This is the turning body of a 210 kg welding robot. It stands on the first axis and carries the shoulder. Datum: first axis; z from the base's foot; x forward.

- Below, at z = 382: reducer, 410 spigot, 24 M12 on 444. A 270 mm gear turns above it, up to z = 420. Keep above z = 375.
- First motor, upright at x = -165, z = 450. Its pinion, 72 mm across, reaches down to z = 393 and lifts out with it.
- Shoulder axis at x = 350, z = 675, along y. Reducer at y = -70: 330 spigot, 20 M12 on 365. Motor opposite, at y = -10.
- Both motors: 190 square, 340 long, 180 spigot, four M12 on 215.
- Counterbalance pin, 40 mm, at x = -437, z = 632, from y = -290.
- Cables rise through a 130 tube on the first axis and leave toward -y. Their clamp bracket takes two M8, 130 apart, about (64, -245, 412).
- Two 50 mm buffers face down at (585, -180, 696) and (123, -180, 610).

The link arm sweeps everything beyond y = -210 within 300 of the shoulder. Nearer in, its hub and gauge turn within 195 of the axis from y = -144, and its stop cam sweeps below the axis from buffer to buffer, out to 249, from y = -158. The shoulder drive peaks at 15.9 kN m, the first at 12.5; the counterbalance pulls 33 kN. Make 300 yearly.

Two heavy joints stand square to each other and two motors must sit between them, so I make one hollow casting in ductile iron, with walls of about 20 mm. A weldment would need many plates and would still have to be milled all over; 300 a year pays for the pattern.

The body is a closed shell that swells from a round collar over the reducer to the shoulder, and tapers back to the counterbalance pin. The first motor stands in an open well and lifts out upward. The well's floor at z = 450 also roofs the gear room. The well's corners have a radius of 50 mm at the floor. With 16 mm the rear ones would leave about 1 mm of wall toward -y and 3 mm toward +y, too thin to cast; with 50 mm they leave about 10 mm and still clear the motor. The shoulder motor lies in a round pocket with a rolled rim, in the opposite cheek to its reducer.

Windows in the side let the cables out and the core sand with them. The buffers stand on gusseted lugs that end at y = -207, short of the link arm.

Most cast faces have about 2 degrees of draft; the shoulder motor's barrel has 1, the well's walls have 0.3 to 0.7, and the buffers' seats none. Faces to be milled have 3 mm of stock. The spigot bores get 0.02 mm of play and a lead-in.

The model, in CadQuery:

```python
"""Column."""

import math
import cadquery as cq

PX = (1, 0, 0)
PY = (0, 1, 0)
NY = (0, -1, 0)
PZ = (0, 0, 1)
NZ = (0, 0, -1)
PITCH = {8: 1.25, 10: 1.5, 12: 1.75}


class Holes:
    """Like holes that enter a face. kind: tap (blind) or tap through."""

    def __init__(self, face, spots, d, depth, kind="tap"):
        self.face, self.spots, self.d, self.depth, self.kind = face, spots, d, depth, kind


class Seat:
    """A round machined floor, cleared to a height above it. fit: its wall locates a part, and has a lead-in."""

    def __init__(self, face, d, height, fit=False):
        self.face, self.d, self.height, self.fit = face, d, height, fit


class Pad:
    """An oblong machined floor with round corners, cleared to a height above it."""

    def __init__(self, face, length, width, height, corner=11):
        self.face, self.length, self.width, self.height, self.corner = face, length, width, height, corner


class Motor:
    def __init__(self, spigot, bolt_circle):
        self.spigot, self.bolt_circle = spigot, bolt_circle


class Reducer:
    def __init__(self, body, case_spots):
        self.body, self.case_spots = body, case_spots


def facing(way, x=0.0, y=0.0, z=0.0):
    """The face through a point that looks one way."""
    return cq.Plane((x, y, z), PY if abs(way[0]) > 1e-9 else PX, way)


def offset(face, distance):
    """The face moved along its normal."""
    return cq.Plane(face.origin + face.zDir * distance, face.xDir, face.zDir)


def polar(radius, angle):
    return radius * math.cos(math.radians(angle)), radius * math.sin(math.radians(angle))


def ring(diameter, count, first=0.0):
    return [polar(diameter / 2, first + k * 360 / count) for k in range(count)]


def four(u, v):
    return [(u, v), (-u, v), (-u, -v), (u, -v)]


CENTRE = [(0, 0)]
STOCK, DRAFT, LEAD_IN = 3, 2, 0.8
MILLED_PLAY = 0.02  # H7, on the large seats that take a spigot
SHOULDER_OUT = 350
SHOULDER_UP = 675
LARGE = Motor(180, 215)
REDUCER = {
    "A1": Reducer(410, ring(444, 24)),
    "A2": Reducer(330, ring(365, 20)),
}


def motor_spots(motor):
    return ring(motor.bolt_circle, 4, 45)


def port(face, depth):
    """A port to DIN 3852-1 for a plug or a fitting."""
    return Holes(face, CENTRE, 12, depth, "tap through")


BUFFER_STUD = (10, 20)
COLLAR_Z, WELL_FLOOR, A1_MOTOR_X, A2_FACE_Y, A2_MOTOR_Y = 382, 450, -165, -70, -10
COLUMN_ROWS = [(-508, 618, 648, 22, 35), (-492, 580, 684, 48, 75), (-437, 535, 708, 80, 110), (-330, 462, 704, 135, 142), (-220, 408, 708, 178, 156),
               (-90, 390, 728, 205, 156), (20, 390, 768, 226, 152), (120, 392, 826, 248, 132), (240, 410, 872, 272, 66), (350, 450, 888, 276, 60),
               (450, 490, 862, 266, 58), (520, 549, 801, 238, 54), (552, 611, 739, 180, 46), (562, 655, 695, 100, 30)]  # x, z0, z1, left, right
COLUMN_FULLNESS = 3.4  # 2 an ellipse, 6 nearly square
COLLAR_RADIUS, COLLAR_ROWS = 240, [(COLLAR_Z - STOCK, 0, 0), (412, 0, 0.01), (445, 0, 0.2), (480, 0, 0.55), (520, 0, 0.86), (565, -2, 1), (615, -26, 1)]  # z, change of radius, spread into the body
COLLAR_OUTLINE = [(0, 400, 0), (28, 380, 200), (50, 240, 264), (70, 100, 243), (90, -10, 219), (115, -140, 194), (140, -265, 158), (160, -365, 92), (180, -385, 0),
                  (210, -285, -98), (240, -140, -118), (270, 0, -118), (300, 140, -70), (330, 290, -30)]  # angle on the collar, x, y
COLUMN_WALL, CORE_CORNER, COLUMN_TAIL_ROOM = 20, [(0.99, 0.35), (0.8, 0.8), (0.35, 0.98)], [(-474, 598, 666, 30, 52), (-437, 562, 686, 58, 86)]
WELL, WELL_X, POST_AT = (392, 232), -87, (76, 40)
POCKET_FACE, POCKET_RADIUS, POCKET_RIM = facing(PY, SHOULDER_OUT - 18, 262, SHOULDER_UP), 170, 16  # the middle of the rolled rim, and its radius
SIDE_WINDOW = [(-335, 632), (-95, 632), (-190, 490)]
HOSE_WINDOW = (48, 528, 170, 120)
TAIL_LUGS = [(-345, 462, 40), (-402, 502, 22)]  # x, z, radius
TAIL_PAD, SHOULDER_GUSSET = facing(NY, -435, 0, 696), [(180, 412), (316, 446), (316, 500), (180, 500)]
PIVOT_X, PIVOT_Z, BALANCER_Y, PIVOT_PIN_D = -437, 632, -310, 40
A2_STOP_RADIUS, A2_STOP_Y, A2_STOP_ANGLES = 236, -180, (5, -164)
A2_LUG = [(-207, 208, 265, 0, 10, 24), (-153, 206, 267, 0, 14, 38), (-80, 170, 271, 4, 19, 50), (0, 150, 275, 5, 22, 56)]  # y, inner and outer radius; degrees ahead of the seat, behind it, and to the gusset's tail
A2_STOPS = [facing((way * polar(1, angle)[1], 0, -way * polar(1, angle)[0]), SHOULDER_OUT + polar(A2_STOP_RADIUS, angle)[0], A2_STOP_Y, SHOULDER_UP + polar(A2_STOP_RADIUS, angle)[1])
            for way, angle in zip((1, -1), A2_STOP_ANGLES)]
A1_FACE, A1_MOTOR_FACE = facing(NZ, z=COLLAR_Z), facing(PZ, A1_MOTOR_X, 0, WELL_FLOOR)
A2_FACE, A2_MOTOR_FACE = facing(NY, SHOULDER_OUT, A2_FACE_Y, SHOULDER_UP), facing(PY, SHOULDER_OUT, A2_MOTOR_Y, SHOULDER_UP)
PIVOT_FACE = facing(NY, PIVOT_X, BALANCER_Y + 20, PIVOT_Z)
BRACKET_FACE, BRACKET_SCREW_SPOTS = facing(NY, 64, -245, 412), [(-65, 0), (65, 0)]
A1_FILLER, A1_DRAIN = port(facing(PZ, -10, 83, WELL_FLOOR), 29), port(facing(PY, 29, 235, COLLAR_Z + 18), 34)
COLUMN_CUTS = [
    Seat(A1_FACE, 500, STOCK + 7), Seat(offset(A1_FACE, -14), REDUCER["A1"].body + MILLED_PLAY, 14, True),
    Pad(facing(PZ, WELL_X, 0, WELL_FLOOR), 354, 194, STOCK + 1), Seat(offset(A1_MOTOR_FACE, -5), LARGE.spigot + MILLED_PLAY, 5, True),
    Seat(offset(A1_MOTOR_FACE, -28), 76, 23), Seat(facing(PZ, z=WELL_FLOOR - 28), 130, 28, True),
    Seat(A2_FACE, 404, STOCK + 1), Seat(offset(A2_FACE, -23), 310, STOCK + 1), Seat(offset(A2_FACE, -23), REDUCER["A2"].body + MILLED_PLAY, 23, True),
    Seat(A2_MOTOR_FACE, 272, STOCK + 1), Seat(offset(A2_MOTOR_FACE, -5), LARGE.spigot + MILLED_PLAY, 5, True),
    Seat(offset(A2_MOTOR_FACE, -18), 68, 13, True), Seat(offset(A2_MOTOR_FACE, -38), 56, 20),
    Seat(PIVOT_FACE, 140, STOCK + 1), Seat(offset(PIVOT_FACE, -78), PIVOT_PIN_D, 78, True),
    Pad(BRACKET_FACE, 190, 60, STOCK + 1), Holes(BRACKET_FACE, BRACKET_SCREW_SPOTS, 8, 17), Holes(facing(PZ, z=WELL_FLOOR), [POST_AT], 8, 16),
    Holes(A1_FACE, REDUCER["A1"].case_spots, 12, 22), Holes(A1_MOTOR_FACE, motor_spots(LARGE), 12, 20),
    Holes(A2_FACE, REDUCER["A2"].case_spots, 12, 24), Holes(A2_MOTOR_FACE, motor_spots(LARGE), 12, 20),
    *[Holes(face, CENTRE, BUFFER_STUD[0], 24) for face in A2_STOPS], Seat(A1_DRAIN.face, 24, 8), A1_DRAIN, A1_FILLER,
]


def lean(height):
    return abs(height) * math.tan(math.radians(DRAFT))


def section(x, z0, z1, left, right):
    """The outline across X at x: z0 to z1 high at the parting face, and as wide as left and right. Both halves lean in from the parting face by the draft."""
    z, half, edges = (z0 + z1) / 2, (z1 - z0) / 2, []
    power = 2 / COLUMN_FULLNESS
    for high in (right, -left):
        inward = min(lean(high), 0.6 * half)
        turns = [k * math.pi / 400 for k in range(401)]
        rise = [abs(math.sin(t)) ** power if 0 < k < 400 else 0 for k, t in enumerate(turns)]
        fine = [cq.Vector(x, -high * r, z + (half - inward * r) * math.copysign(abs(math.cos(t)) ** power, math.cos(t))) for t, r in zip(turns, rise)]
        run = [0]
        for a, b in zip(fine, fine[1:]):
            run.append(run[-1] + (b - a).Length)
        points = [fine[0]]
        for k in range(1, 12):
            s = run[-1] * k / 12
            i = sum(length <= s for length in run) - 1
            points.append(fine[i] + (fine[i + 1] - fine[i]) * ((s - run[i]) / (run[i + 1] - run[i])))
        points.append(fine[-1])
        ways = [cq.Vector(0, -way * high, -inward).normalized() * (run[-1] / 12) for way in (1, -1)]
        edges.append(cq.Edge.makeSpline(points, tangents=ways, parameters=list(range(13)), scale=False))
    return cq.Wire.assembleEdges(edges)


def even(rows, count):
    """Rows at even steps, on curves that pass through the given ones and never overshoot them."""
    steps = [math.hypot(b[0] - a[0], max(abs(v - u) for u, v in zip(a[1:5], b[1:5]))) for a, b in zip(rows, rows[1:])]
    rates = [[(v - u) / h for u, v in zip(a, b)] for a, b, h in zip(rows, rows[1:], steps)]
    slopes = [rates[0], *([2 * p * q / (p + q) if p * q > 0 else 0 for p, q in zip(a, b)] for a, b in zip(rates, rates[1:])), rates[-1]]
    out = []
    for i in range(count):
        s, k = i * sum(steps) / (count - 1), 0
        while k < len(steps) - 1 and s > steps[k]:
            s, k = s - steps[k], k + 1
        t, h = s / steps[k], steps[k]
        out.append([(1 + 2 * t) * (1 - t) ** 2 * a + t * (1 - t) ** 2 * h * p + t * t * (3 - 2 * t) * b + t * t * (t - 1) * h * q
                    for a, b, p, q in zip(rows[k], rows[k + 1], slopes[k], slopes[k + 1])])
    return out


def flowing(rows):
    """A smooth solid along X through rows (x, z0, z1, left, right)."""
    return cq.Solid.makeLoft([section(*r) for r in even(rows, min(3 * len(rows), 40))])


def rounded_outline(corners, radius, face):
    turn = sum(a[0] * b[1] - a[1] * b[0] for a, b in zip(corners, corners[1:] + corners[:1]))
    points = [cq.Vector(u, v) for u, v in (corners if turn > 0 else corners[::-1])]
    outline = cq.Face.makeFromWires(cq.Wire.makePolygon(points, close=True))
    if radius:
        outline = outline.fillet2D(radius, outline.Vertices())
    return outline.moved(cq.Location(face))


def oblong(face, length, width, radius):
    return rounded_outline(four(length / 2, width / 2), radius, face)


def loft(outlines, ruled=False):
    return cq.Solid.makeLoft([outline.outerWire() for outline in outlines], ruled)


def spin(profile, face=facing(PZ)):
    """Revolves (radius, height) corners about a face's normal."""
    half = cq.Plane(face.origin, face.xDir, face.yDir * -1)
    return cq.Workplane(half).polyline(profile).close().revolve(360, (0, 0, 0), (0, 1, 0))


def boss(face, length, width, depth, radius=10):
    """A drafted pad whose top lies on the face."""
    return loft([oblong(offset(face, -depth), length + 2 * lean(depth), width + 2 * lean(depth), radius + lean(depth)), oblong(face, length, width, radius)])


def ridge(face, length, width, span):
    """A pad that lies across the parting face, drafted both ways."""
    return loft([oblong(offset(face, z), length + grow, width + grow, 6) for z, grow in ((-span / 2, 0), (0, lean(span)), (span / 2, 0))], ruled=True)


def gusset(corners, radius, depth):
    """A drafted web that stands on the parting face, with a sloping foot."""
    (x0, z0), (x1, z1), (_, top), _ = corners
    inset, slope = lean(depth), (z1 - z0) / (x1 - x0)
    rise = math.hypot(1, slope)
    end = [(x0 + inset, z0 + (rise + slope) * inset), (x1 - inset, z1 + (rise - slope) * inset), (x1 - inset, top - inset), (x0 + inset, top - inset)]
    return loft([rounded_outline(corners, radius, facing(NY)), rounded_outline(end, radius - inset, facing(NY, y=-depth))])


def rod(face, diameter, length):
    """A cylinder that stands on a face, or hangs under it if the length is negative."""
    return cq.Workplane(face).circle(diameter / 2).extrude(length)


def machine(piece, cuts):
    """Takes seats, pads and holes off a piece."""
    for cut in cuts:
        if isinstance(cut, Pad):
            floor = oblong(cut.face, cut.length, cut.width, cut.corner)
            piece = piece.cut(cq.Solid.extrudeLinear(floor, cut.face.zDir * cut.height))
            continue
        r = cut.d / 2
        if isinstance(cut, Seat):
            mouth = [(r, cut.height - LEAD_IN), (r + LEAD_IN, cut.height)] if cut.fit else [(r, cut.height)]
            piece = piece.cut(spin([(0, 0), (r, 0), *mouth, (0, cut.height)], cut.face))
            continue
        floor = [(0, -cut.depth)]
        if cut.kind == "tap":
            pitch = PITCH[cut.d]
            core, deep = r - pitch / 2, cut.depth + 2 * pitch
            floor = [(0, -deep), (core, -deep), (core, -cut.depth)]
        form = spin([*floor, (r, -cut.depth), (r, 0), (0, 0)]).val()
        piece = piece.cut(cq.Workplane(cut.face).pushPoints(cut.spots).eachpoint(lambda loc: form.moved(loc), True))
    return piece


def spreading(rows, outline, radius, core=False):
    """A smooth solid along Z through rows (z, radius, spread). With a spread of 1 the points of a circle of the given radius are drawn out to the outline (angle, x, y).
    A core runs straight from point to point"""
    shifts = [(angle, cq.Vector(x, y) - cq.Vector(*polar(radius, angle))) for angle, x, y in outline]
    levels = [[cq.Vector(*polar(r, angle), z) + shift * spread for angle, shift in shifts] for z, r, spread in (rows if core else even(rows, 30))]
    if core:
        return cq.Solid.makeLoft([cq.Wire.makePolygon(points, close=True) for points in levels], True)
    angles = [*(angle for angle, _ in shifts), 360]
    return cq.Solid.makeLoft([cq.Wire.assembleEdges([cq.Edge.makeSpline(points, periodic=True, parameters=angles)]) for points in levels])


def stop_lug(centre, levels):
    """A lug along y beside a joint. Each level is a y, and the corners of its section as radius and angle about the joint's centre."""
    return loft([rounded_outline([polar(*corner) for corner in corners], 6, facing(NY, centre.x, y, centre.z)) for y, corners in levels], ruled=True)


def pocket_barrel():
    """The barrel round the A2 motor, with its rolled rim."""
    barrel, depth = POCKET_RADIUS + 2 * POCKET_RIM, POCKET_FACE.origin.y
    return (
        cq.Workplane(cq.Plane(POCKET_FACE.origin, (-1, 0, 0), PZ))
        .moveTo(barrel, 0)
        .threePointArc((barrel - POCKET_RIM, -POCKET_RIM), (POCKET_RADIUS, 0))
        .lineTo(0, 0)
        .lineTo(0, depth)
        .lineTo(barrel + 5, depth)
        .close()
        .revolve(360, (0, 0, 0), (0, 1, 0))
    )


def column_outside():
    outside = (
        cq.Workplane(obj=flowing(COLUMN_ROWS))
        .union(spreading([(z, COLLAR_RADIUS + change, spread) for z, change, spread in COLLAR_ROWS], COLLAR_OUTLINE, COLLAR_RADIUS))
        .union(pocket_barrel())
        .union(spin([(0, 0), (203, 0), (200, -A2_FACE_Y + 6), (0, -A2_FACE_Y + 6)], facing(NY, SHOULDER_OUT, -4, SHOULDER_UP)))
        .union(spin([(0, STOCK), (46, STOCK), (56, -180), (59, -270), (0, -270)], PIVOT_FACE))
        .union(boss(offset(BRACKET_FACE, STOCK), 164, 38, 66))
    )
    for way, seat in zip((1, -1), A2_STOP_ANGLES):
        levels = [(y, [(inner, seat - way * 4 * ahead), (outer, seat - way * ahead), (outer - 4, seat + way * back), (195, seat + way * tail)])
                  for y, inner, outer, ahead, back, tail in A2_LUG]
        outside = outside.union(stop_lug(A2_FACE.origin, levels))
    outside = outside.union(ridge(TAIL_PAD, 54, 32, 70)).union(gusset(SHOULDER_GUSSET, 10, 62))
    for x, z, radius in TAIL_LUGS:
        outside = outside.union(spin([(0, -40), (radius - 2, -40), (radius, 0), (radius - 2, 40), (0, 40)], facing(NY, x, 0, z)))
    return outside.cut(spin([(0, STOCK), (206, STOCK), (210, 150), (0, 150)], A2_FACE))


def core_section(x, z0, z1, left, right):
    """The column's core is twelve-sided"""
    side = [(u, -v) for u, v in CORE_CORNER[::-1]] + CORE_CORNER
    return rounded_outline([(reach * u, (z0 + z1) / 2 + way * v * (z1 - z0) / 2) for reach, way in ((left, 1), (-right, -1)) for u, v in side], 0, facing(PX, x))


def column_rooms():
    wall = COLUMN_WALL
    rows = [(x, z0 + wall + 4, z1 - wall - 2, left - wall - 2, right - wall) for x, z0, z1, left, right in COLUMN_ROWS if -400 < x < SHOULDER_OUT]
    collar = [(z + 8, COLLAR_RADIUS + change - wall - 6, 0.94 * spread) for z, change, spread in COLLAR_ROWS[1:-1]]
    rooms = (
        cq.Workplane(obj=loft([core_section(*sizes) for sizes in COLUMN_TAIL_ROOM + rows], ruled=True))
        .union(spreading(collar, COLLAR_OUTLINE, COLLAR_RADIUS, core=True))
        .union(spin([(0, -300), (POCKET_RADIUS + 13, -300), (POCKET_RADIUS + 13, -80), (POCKET_RADIUS - 8, -45), (0, -45)], POCKET_FACE))
        .union(rod(offset(PIVOT_FACE, STOCK + 1), PIVOT_PIN_D - 2 * STOCK, -240))
        .cut(cq.Workplane("XY").box(1200, 600, WELL_FLOOR + STOCK, centered=(True, True, False)))
        .cut(spin([(0, STOCK), (138, STOCK), (170, -17), (224, -17), (228, -200), (0, -200)], A2_MOTOR_FACE))
    )
    # The well's corners are widest at its floor, where the rear ones come near the outside
    well = loft([oblong(facing(PZ, WELL_X, 0, WELL_FLOOR + STOCK), *WELL, 50), oblong(facing(PZ, WELL_X, 0, 840), WELL[0] + 10, WELL[1] + 4, 30)])
    side_window = rounded_outline(SIDE_WINDOW, 22, facing(NY, y=60))
    hose_window = oblong(facing(NY, HOSE_WINDOW[0], -60, HOSE_WINDOW[1]), *HOSE_WINDOW[2:], 40)
    return (
        rooms.union(well)
        .union(spin([(0, -212), (POCKET_RADIUS - 6, -212), (POCKET_RADIUS + 1, 0), (POCKET_RADIUS + 1, 30), (0, 30)], POCKET_FACE))
        .union(rod(facing(PZ, z=400), 120, 60))
        .union(spin([(0, COLLAR_Z - 10), (200, COLLAR_Z - 10), (200, COLLAR_Z + 11), (207, COLLAR_Z + 13), (207, WELL_FLOOR - 32), (202, WELL_FLOOR - 27), (0, WELL_FLOOR - 27)]))
        .union(cq.Solid.extrudeLinear(side_window, cq.Vector(0, 160, 0)))
        .union(cq.Solid.extrudeLinear(hose_window, cq.Vector(0, -150, 0)))
        .union(rod(offset(A2_FACE, -20), 318, 20 + STOCK + 1))
    )


piece = column_outside()
for room in column_rooms().solids().vals():
    piece = piece.cut(room)

result = machine(piece, COLUMN_CUTS)
```
